- The part of a robot's wrist that tilts ±115° and carries the tool's reducer. 300 a year.
- Datum: where the tilt axis (y, left negative) and the tool axis (forward) cross.
- It swings in a fork with 102 mm between its cheeks, and 107 outside the 124 mm bosses round the tilt axis. The cheeks end 78 mm ahead and 66 above and below, with front corners of radius 54. A bridge, 110 high with edges of radius 26, stands 80 mm behind.
- Right: tilt reducer's output face at y = 47, 76 across, twelve M4 threads on a 57 circle. Its fixed housing, 90 across, ends at y = 50.
- Left: a fixed journal, 60 across, reaches in from a 72 mm shoulder at y = -50 to y = -28. It carries a bearing 60 x 78 x 10 and a lip seal 60 x 75 x 8.
- Front: tool reducer, flange seat 88 ahead, body 74 across and 25.5 deep, twelve M3 screws on an 84 circle.
- Two mitre gears, 32 across, lie 13 to 30 mm from the datum, on the left and front axes. They run in grease that must stay in, whichever way up.
- Peak tilting torque: 178 N m.
- Zeroing: a gauge with two 4 mm pins spans each joint. One pin enters this part on top at y = 40 for the tilt, and below, 72 ahead, for the tool axis.

Two crossing bores in a compact body make a natural cored casting, so I use sand-cast A356 aluminium and bore the seats. The barrel is 98 mm wide, 2 mm clear of each cheek and 1 mm clear of the reducer's housing. The bearing, flush with the barrel's left end, is 1 mm clear of the journal's shoulder. The barrel is 118 mm across, 21 mm clear of the bridge. The front ring, 108 mm across, is wider than the fork, but it swings round outside the cheeks' ends and passes their corners with 2 mm to spare. At 115° the front clears the bridge's upper or lower edge by 5 mm.

From the left the bores only get smaller: 78 for the bearing, 75 for the seal, 70 for the gear room, then 68, 65.5 and 40. The 65.5 mm bore passes the heads of the M4 screws on their 57 circle (57 + 7 = 64), so the tilt reducer is bolted from inside. A bought cap, 68 x 8, is then pressed in over the heads and shuts the grease off from that reducer.

In front, a 74 mm bore centres the tool reducer, and a 40 mm passage lets its mitre gear through. The M10 x 1 filler and drain are at the back and below, on spot faces sunk 3 mm, which keeps the plugs' heads level with the barrel.

CAD program (CadQuery, mm):

```python
"""Tilt body."""

import math
import cadquery as cq

STOCK = 3  # machining allowance on the castings; those of A356 are treated to T6 before they are machined
LEAD_IN = 0.5  # chamfer at bores, spigots and shaft ends
SEAT_TIGHT = 0.008
DRILL_POINT, JIG_POINT = 140, 118  # carbide drills on the machines, HSS drills in jigs

J5_OUTPUT_Z, J5_OUTPUT_D = 21, 76
J5_SCREW_CIRCLE, J5_SCREW_COUNT, J5_SCREW_CLEARANCE, J5_SCREW_GRIP = 57, 12, 4.5, 11
J6_BODY, J6_DEPTH = 74, 25.5
J6_SCREW_CIRCLE, J6_SCREW_COUNT = 84, 12
WRIST_PIN = 4
J5_ZERO, J6_ZERO = 40, 72  # places of the zeroing gauges' pins along the tilt axis (J5) and the tool axis (J6)
J5_SEAT = 68
TILT_R, TILT_HALF, TILT_NOSE, TILT_FLAT, TILT_RING, TILT_ROOM = 59, 49, 88, 53, 54, 70
TILT_CROSS_BORE = 40  # passes the driven mitre gear
TILT_DATUM = 40  # bored with the bearing's seat, so that the reducer's seat can be centred on it
J5_BEARING = (60, 78, 10)
J5_SEAL = (60, 75, 8)
SEAL_GAP = 0.5
END_CAP = (68, 8)
END_CAP_Y = 30
CAP_MOUTH = END_CAP_Y - END_CAP[1] - 1
TILT_FLOOR = J5_SEAT - J5_OUTPUT_Z - J5_SCREW_GRIP


def both_sides(half):
    """A whole outline from its half above the u axis."""
    return [*half, *[(u, -v) for u, v in reversed(half) if v]]


def about_x(profile):
    """Revolves an outline of (x, radius)."""
    return cq.Workplane("XY").polyline(profile).close().revolve(360, (0, 0), (1, 0))


def about_y(profile):
    """Revolves an outline of (radius, y)."""
    return cq.Workplane("XY").polyline(profile).close().revolve(360, (0, 0), (0, 1))


def holes(places, steps, drill, point):
    """Holes of (diameter, depth) steps into a face that looks outward, with the drill's point at the bottom."""
    profile, top = [(0, 1)], -1
    for d, depth in steps:
        profile += [(d / 2, -top), (d / 2, -depth)]
        top = depth
    profile.append((0, -top - drill / 2 / math.tan(math.radians(point / 2))))
    hole = cq.Workplane("XZ").polyline(profile).close().revolve(360, (0, 0), (0, 1)).val()
    return places.eachpoint(lambda loc: hole.moved(loc), True)


# Casting
skin = about_y([
    (0, -TILT_HALF - STOCK),
    (TILT_R - 1, -TILT_HALF - STOCK),
    (TILT_R, 0),
    (TILT_R - 1, TILT_HALF + STOCK),
    (0, TILT_HALF + STOCK),
])
neck = (
    cq.Workplane("YZ", origin=(1 - TILT_NOSE, 0, 0))
    .polyline(both_sides([
        (-TILT_HALF + 1, TILT_FLAT - 14),
        (-TILT_HALF + 13, TILT_FLAT - 1),
        (0, TILT_FLAT),
        (TILT_HALF - 13, TILT_FLAT - 1),
        (TILT_HALF - 1, TILT_FLAT - 14),
    ]))
    .close()
    .extrude(TILT_NOSE - 11)
)
draft = (
    cq.Workplane("XY")
    .polyline(both_sides([(1 - TILT_NOSE, 0), (2.5 - TILT_NOSE, 60), (70, 60)]))
    .close()
    .extrude(70, both=True)
)  # draft on the front
nose = about_x([
    (-TILT_NOSE - STOCK - 2, 0),
    (-TILT_NOSE - STOCK + 1, TILT_RING),
    (-TILT_NOSE + 5, TILT_RING),
    (-TILT_NOSE + 11, TILT_HALF - 3),
    (-TILT_NOSE + 11, 0),
])
skin = skin.union(neck).intersect(draft).union(nose)

cap_r = END_CAP[0] / 2 - STOCK  # the cone down to it leads the end cap into its H7 seat
gear_room = about_y([
    (0, -80),
    (TILT_ROOM / 2, -80),
    (TILT_ROOM / 2, CAP_MOUTH - 2),
    (cap_r, CAP_MOUTH + 4),
    (cap_r, TILT_FLOOR - STOCK),
    (17, TILT_FLOOR - STOCK),
    (17, 80),
    (0, 80),
])
nose_room = (
    cq.Workplane("XY")
    .moveTo(-120, 0)
    .lineTo(-120, J6_BODY / 2 - STOCK)
    .lineTo(-61, J6_BODY / 2 - STOCK)
    .tangentArcPoint((3, -3))
    .lineTo(-58, TILT_CROSS_BORE / 2)
    .lineTo(-10, TILT_CROSS_BORE / 2)
    .lineTo(-10, 0)
    .close()
    .revolve(360, (0, 0), (1, 0))
)
body = skin.cut(gear_room).cut(nose_room)

# Takes the stock off the sides and the front
for side in (1, -1):
    stock = cq.Workplane("XZ", origin=(0, side * TILT_HALF, 0)).circle(TILT_R + 1).extrude(-side * (STOCK + 1))
    body = body.cut(stock)
body = body.cut(cq.Workplane("YZ", origin=(-TILT_NOSE, 0, 0)).rect(600, 600).extrude(-10))

# Seats of the bearing and its seal
bearing_r, seal_r = (J5_BEARING[1] - SEAT_TIGHT) / 2, J5_SEAL[1] / 2
bearing_y = -TILT_HALF + J5_BEARING[2]
seal_y = bearing_y + SEAL_GAP + J5_SEAL[2]
body = body.cut(about_y([
    (0, -TILT_HALF - STOCK - 1),
    (bearing_r + LEAD_IN, -TILT_HALF - STOCK - 1),
    (bearing_r + LEAD_IN, -TILT_HALF),
    (bearing_r, -TILT_HALF + LEAD_IN),
    (bearing_r, bearing_y),
    (seal_r + LEAD_IN, bearing_y),
    (seal_r, bearing_y + LEAD_IN),
    (seal_r, seal_y),
    (0, seal_y),
]))

# Seat of the end cap, and the datum bore
datum_y = TILT_FLOOR + J5_SCREW_GRIP + 1
body = body.cut(about_y([
    (0, CAP_MOUTH - STOCK - 1),
    (END_CAP[0] / 2, CAP_MOUTH - STOCK - 1),
    (END_CAP[0] / 2, END_CAP_Y),
    (END_CAP[0] / 2 - 1.25, END_CAP_Y),
    (END_CAP[0] / 2 - 1.25, TILT_FLOOR),
    (TILT_DATUM / 2, TILT_FLOOR),
    (TILT_DATUM / 2, datum_y),
    (0, datum_y),
]))

# Seat on the J5 reducer's output, and its screws
output_r, output_y = J5_OUTPUT_D / 2, J5_SEAT - J5_OUTPUT_Z
body = body.cut(about_y([
    (0, TILT_HALF + STOCK + 1),
    (output_r + LEAD_IN, TILT_HALF + STOCK + 1),
    (output_r + LEAD_IN, TILT_HALF),
    (output_r, TILT_HALF - LEAD_IN),
    (output_r, output_y),
    (0, output_y),
]))
body = body.cut(
    cq.Workplane("XZ", origin=(0, TILT_FLOOR, 0))
    .polarArray(J5_SCREW_CIRCLE / 2, 180 / J5_SCREW_COUNT, 360, J5_SCREW_COUNT)
    .circle(J5_SCREW_CLEARANCE / 2)
    .extrude(-J5_SCREW_GRIP)
)

# Seat of the J6 reducer, and its M3 screws
body = body.cut(about_x([
    (-TILT_NOSE - STOCK - 1, 0),
    (-TILT_NOSE - STOCK - 1, J6_BODY / 2 + LEAD_IN),
    (-TILT_NOSE, J6_BODY / 2 + LEAD_IN),
    (-TILT_NOSE + LEAD_IN, J6_BODY / 2),
    (-TILT_NOSE + J6_DEPTH + 1, J6_BODY / 2),
    (-TILT_NOSE + J6_DEPTH + 1, 0),
]))
ahead = cq.Plane(origin=(-TILT_NOSE, 0, 0), xDir=(0, -1, 0), normal=(-1, 0, 0))
j6_screws = cq.Workplane(ahead).polarArray(J6_SCREW_CIRCLE / 2, 180 / J6_SCREW_COUNT, 360, J6_SCREW_COUNT)
body = body.cut(holes(j6_screws, [(3, 7), (2.5, 9)], 2.5, DRILL_POINT))

# Filler and drain of the mitre gears' bath: M10 x 1, drilled on into the gear chamber
port_r = TILT_R - STOCK
for port in (
    cq.Plane(origin=(port_r, 0, 0), xDir=(0, 1, 0), normal=(1, 0, 0)),
    cq.Plane(origin=(0, 0, -port_r), xDir=(1, 0, 0), normal=(0, 0, -1)),
):
    body = body.cut(cq.Workplane(port).circle(9).extrude(STOCK + 1))
    body = body.cut(holes(cq.Workplane(port), [(10, 10), (9, 13)], 9, JIG_POINT))
    body = body.cut(cq.Workplane(port).circle(2.5).extrude(-(port_r - TILT_ROOM / 2 + 1)))

# Reamed holes for the zeroing gauges' pins; a jig's reamer runs to the drill's point
j5_pin = cq.Plane(origin=(0, J5_ZERO, TILT_R), xDir=(1, 0, 0), normal=(0, 0, 1))
j6_pin = cq.Plane(origin=(-J6_ZERO, 0, -TILT_FLAT), xDir=(1, 0, 0), normal=(0, 0, -1))
for pin, depth in ((j5_pin, 8), (j6_pin, 7)):
    body = body.cut(holes(cq.Workplane(pin), [(WRIST_PIN, depth + 2)], WRIST_PIN - 0.2, JIG_POINT))

result = body
```
